In a screw jack, this shaft takes a motor's 12.3 N m and drives a bronze wheel of module 5 with 40 teeth, made for a single-start right-hand worm of 50 mm pitch diameter. Positions along the shaft are from the wheel's axis. Two ball bearings start 80 mm out, a 6009 (45 mm bore, 16 wide) on the motor's side and a 63/32 (32 mm bore, 20 wide) on the other. Both sit in a 75 mm barrel, and the shaft must go in from its end. The motor's flange is at 150 mm; its 28 mm shaft is 60 mm long with an 8 mm key. Lip seals run on 45 and 28 mm. Outside the second one, from 118 mm, an 8 N m brake hub needs 20 mm of shaft and a 6 mm key. The jack should hold its load at rest. End thrust is at most 5 kN, or 9 at stall. Eighty are made each year.

One piece does the work of worm, coupling and brake shaft. The motor's end is hollow: a 28.02 mm bore, 58 mm deep, takes the motor shaft directly and leaves 4 mm beyond its tip. The keyway runs out into a relief groove, so it can be cut right through.

The thread is 80 mm long and 60 mm over its tips, so it passes through the 75 mm barrel. With a single start, the lead angle is atan(5/50) = 5.7 degrees, low enough to normally lock at rest. Necks of 37 mm let the thread tool run out.

Collars locate both bearings and take the end thrust. The 20 mm brake stub sees only 5 MPa at 8 N m.

It is turned from 16MnCr5 and case-hardened, because the flanks slide on bronze under load. Only the bore with its keyway and the 20 mm stub stay soft: the lip seals would groove a soft shaft, so their tracks at 45 and 28 mm are hardened too, to at least 45 HRC. Journals, seal tracks and bore are ground.

CAD program (FreeCAD, mm):

```python
"""Worm."""

import math
import FreeCAD as App
import Part
from FreeCAD import Vector

CENTRE_DEEP = 4
KEY_IN_SHAFT, KEY_IN_HUB = {6: 3.5, 8: 4}, {6: 2.8, 8: 3.3}  # DIN 6885, by the key's width
WORM_M = 5
WORM_PD = 50
WORM_LEAD = math.pi * WORM_M
WORM_HALF, WORM_NECK, WORM_COLLAR_Z, WORM_COLLAR, WORM_SEAT, WORM_END, WORM_SHAFT, WORM_KEY = 40, 37, 72, 39, 80, 140, 20, 6
QUILL_D, QUILL_COLLAR, QUILL_END, QUILL_FLOOR, QUILL_RELIEF = 45, 52, 144, 86, (36, 88, 93)  # the worm's hollow end takes the motor's shaft; its keyway runs out in the relief
BALL_OD = 75
WORM_BALL = (32, BALL_OD, 20)
BARREL_HALF = 105
MOTOR_SHAFT = 28
MOTOR_KEY = 8
CAP_T = 12
BRAKE_HUB = 20
WORM_SEAL = (47, 28, 7)

ORIGIN, AXIS = Vector(0, 0, 0), Vector(0, 0, 1)


def tan(a):
    return math.tan(math.radians(a))


def profile(*corners):
    """A half section through corners (radius, z), to be revolved about z."""
    points = [Vector(r, 0, z) for r, z in corners]
    return Part.Face(Part.makePolygon(points + points[:1]))


def stepped(steps, edge):
    """Half section of a turned piece. steps: (diameter, from z, to z), rising; its free edges are chamfered."""
    points = [(0, steps[0][1])]
    for k, (d, z0, z1) in enumerate(steps):
        r = d / 2
        for z, other, into in ((z0, k - 1, 1), (z1, k + 1, -1)):
            free = not 0 <= other < len(steps) or d - steps[other][0] > 3 * edge
            points += [(r - edge, z), (r, z + into * edge)][::into] if free else [(r, z)]
    points.append((0, steps[-1][2]))
    return profile(*points)


def keyseat(d, key, z, long):
    """In a shaft along z, on its +x side."""
    x, r = d / 2 - KEY_IN_SHAFT[key], key / 2
    low, high = z - long / 2 + r, z + long / 2 - r
    wire = Part.Wire([
        Part.LineSegment(Vector(x, r, low), Vector(x, r, high)).toShape(),
        Part.Arc(Vector(x, r, high), Vector(x, 0, high + r), Vector(x, -r, high)).toShape(),
        Part.LineSegment(Vector(x, -r, high), Vector(x, -r, low)).toShape(),
        Part.Arc(Vector(x, -r, low), Vector(x, 0, low - r), Vector(x, r, low)).toShape(),
    ])
    return Part.Face(wire).extrude(Vector(key, 0, 0))


def centre_hole(z):
    """In the end of a shaft that is turned against the tailstock."""
    return Part.makeCone(0, CENTRE_DEEP * tan(30), CENTRE_DEEP, Vector(0, 0, z - CENTRE_DEEP))


WORM_ROOT, WORM_TIP = WORM_PD / 2 - 1.25 * WORM_M, WORM_PD / 2 + WORM_M
WORM_JOURNAL, QUILL_JOURNAL, WORM_STUB, QUILL_BORE = WORM_BALL[0] + 0.012, QUILL_D + 0.012, WORM_SHAFT + 0.015, MOTOR_SHAFT + 0.02
WORM_SEAT_END = WORM_SEAT + WORM_BALL[2]
WORM_SHOULDER = BARREL_HALF + CAP_T + 1
WORM_KEY_Z, WORM_KEY_LONG = WORM_SHOULDER + BRAKE_HUB / 2, 16
WORM_GAP = WORM_LEAD / 2 + 0.3 - 2.5 * WORM_M * tan(20)  # width of its groove's floor


def worm_blank():
    """The motor's end points to -z and the brake's to +z."""
    edge = 0.5
    section = stepped([(QUILL_JOURNAL, -QUILL_END, -WORM_SEAT), (QUILL_COLLAR, -WORM_SEAT, -WORM_COLLAR_Z), (WORM_NECK, -WORM_COLLAR_Z, -WORM_HALF), (2 * WORM_TIP, -WORM_HALF, WORM_HALF),
                       (WORM_NECK, WORM_HALF, WORM_COLLAR_Z), (WORM_COLLAR, WORM_COLLAR_Z, WORM_SEAT), (WORM_JOURNAL, WORM_SEAT, WORM_SEAT_END), (WORM_SEAL[1], WORM_SEAT_END, WORM_SHOULDER), (WORM_STUB, WORM_SHOULDER, WORM_END)], edge)
    # the seam of the outside lies on +y, clear of the keyseat
    section.rotate(ORIGIN, AXIS, 90)
    r = QUILL_BORE / 2
    bore = profile((0, -QUILL_END), (r + edge, -QUILL_END), (r, -QUILL_END + edge), (r, -QUILL_FLOOR), (0, -QUILL_FLOOR))
    return section.revolve(ORIGIN, AXIS, 360).cut(bore.revolve(ORIGIN, AXIS, 360))


def worm_groove():
    """Six turns, which run out past both ends of the thread."""
    deep = WORM_TIP - WORM_ROOT + 1
    wide = WORM_GAP / 2 + deep * tan(20)
    gap = profile((WORM_ROOT, -WORM_GAP / 2), (WORM_ROOT + deep, -wide), (WORM_ROOT + deep, wide), (WORM_ROOT, WORM_GAP / 2))
    helix = Part.makeLongHelix(WORM_LEAD, 6 * WORM_LEAD, WORM_PD / 2, 0)
    sweep = Part.BRepOffsetAPI.MakePipeShell(Part.Wire(helix.Edges))
    sweep.setBiNormalMode(AXIS)
    sweep.add(gap.OuterWire)
    sweep.build()
    sweep.makeSolid()
    groove = sweep.shape()
    if groove.Volume < 0:
        groove.reverse()
    return groove.translated(Vector(0, 0, -3 * WORM_LEAD))


def make_worm():
    part = worm_blank().cut(worm_groove())
    part = part.cut(keyseat(WORM_SHAFT, WORM_KEY, WORM_KEY_Z, WORM_KEY_LONG))
    relief, inner, outer = QUILL_RELIEF
    part = part.cut(Part.makeCylinder(relief / 2, outer - inner, Vector(0, 0, -outer)))
    part = part.cut(Part.makeBox(MOTOR_SHAFT / 2 + KEY_IN_HUB[MOTOR_KEY], MOTOR_KEY, QUILL_END - outer, Vector(0, -MOTOR_KEY / 2, -QUILL_END)))
    return part.cut(centre_hole(WORM_END))


result = make_worm()
Part.show(result)
```
